Design the end cover of the pusher motor on our cargo drone. It holds the bearing next to the propeller and keeps rain out.

Datum: the rim face of the motor's can, on the shaft's axis. The can is 250 mm across outside and 232 inside. Its rim face has six M5 threads, 12 mm deep and evenly spaced on a 241 mm circle. The bearing is 72 mm across and 17 wide, in a steel sleeve of 79.09 mm outside diameter and the same length; both reach from the datum 17 mm into the motor. A spring inside the motor presses the bearing outward against your part with 3 kN or more, 4.1 kN at worst. A shaft seal, 62 mm across and 8 wide, sits outboard of the bearing. The propeller's flange, 88 mm across, turns from 14 mm outside the datum onward. The windings end 28 mm inside it.

The cover may run 100 K above the temperature at which it was assembled. 60 a year.

Bearing, seal and can must share one axis, so I turn the cover from 6061 and finish both bores and the locating rim in one holding. It is then anodised black.

A rim 3 mm long and 231.95 mm across centres it in the can. The sleeve is shrunk into a 79 mm bore, 0.09 mm tight. Over 100 K aluminium grows about 0.087 mm more than steel at that size, so the sleeve just stays held. The bore ends in a shoulder where it steps down to the 62 mm seal bore, and the bearing presses on that.

The spring's push is greatest near the middle, so the disc tapers from 14 mm thick at the hub to 8 mm near the edge. Six M5 screws in the 5 mm rim share 4.1 kN, under 0.7 kN each. Left bare, the face where the cover meets the can would let rain creep in, past the rim's 0.05 mm of play. So a thin, unbroken film of neutral-curing silicone flange sealant goes on that face, inside the ring of screws, and the cover is screwed down while it is wet. This sealant stands the heat and doesn't attack the windings' copper; it is laid afresh each time the cover comes off. The top ends 12 mm outside the datum, 2 mm short of the turning flange. The hub inside stops 11 mm before the windings.

The model, in CadQuery:

```python
"""Pusher motor cap. z runs outward along the shaft from the foot of the can; the datum, the can's rim face, lies at z = 136."""

import cadquery as cq

CLEAR = {3: 3.4, 4: 4.5, 5: 5.5, 6: 6.6, 8: 9, 10: 11}
CAN_D, STATOR = 250, 232
CAN_TOP = 136
TOP_BEARING_Z = 119
SEAL, CAP_RIM, CAP_TOP = (45, 62, 8), 141, 148  # the seal's lip runs on an induction-hardened, ground track
TOP_LINER = 79
LEAD = 0.5  # lead-in chamfers

# The outer face, at CAN_TOP, is screwed down on a film of flange sealant, which is left out
spigot = STATOR - 0.05
cap_under = [
    (90, TOP_BEARING_Z),
    (92, TOP_BEARING_Z + 1),
    (92, CAN_TOP - 3),
    (spigot - 2 * LEAD, CAN_TOP - 3),
    (spigot, CAN_TOP - 3 + LEAD),
    (spigot, CAN_TOP),
    (CAN_D, CAN_TOP),
]
cap_over = [
    (CAN_D, CAP_RIM - LEAD),
    (CAN_D - 2 * LEAD, CAP_RIM),
    (CAN_D - 30, CAP_RIM),
    (80, CAP_TOP),
]
CAP_INSIDE = [
    (SEAL[1] + 2 * LEAD, CAP_TOP),
    (SEAL[1], CAP_TOP - LEAD),
    (SEAL[1], CAN_TOP),
    (TOP_LINER, CAN_TOP),
    (TOP_LINER, TOP_BEARING_Z + LEAD),
    (TOP_LINER + 2 * LEAD, TOP_BEARING_Z),
]
profile = cap_under + cap_over + CAP_INSIDE

result = (
    cq.Workplane("XZ")
    .polyline([(d / 2, z) for d, z in profile])
    .close()
    .revolve(360, (0, 0, 0), (0, 1, 0))
    .copyWorkplane(cq.Workplane("XY", origin=(0, 0, CAP_RIM)))
    .polarArray((CAN_D + STATOR) / 4, 0, 360, 6)
    .hole(CLEAR[5], CAP_RIM - CAN_TOP)
)
```
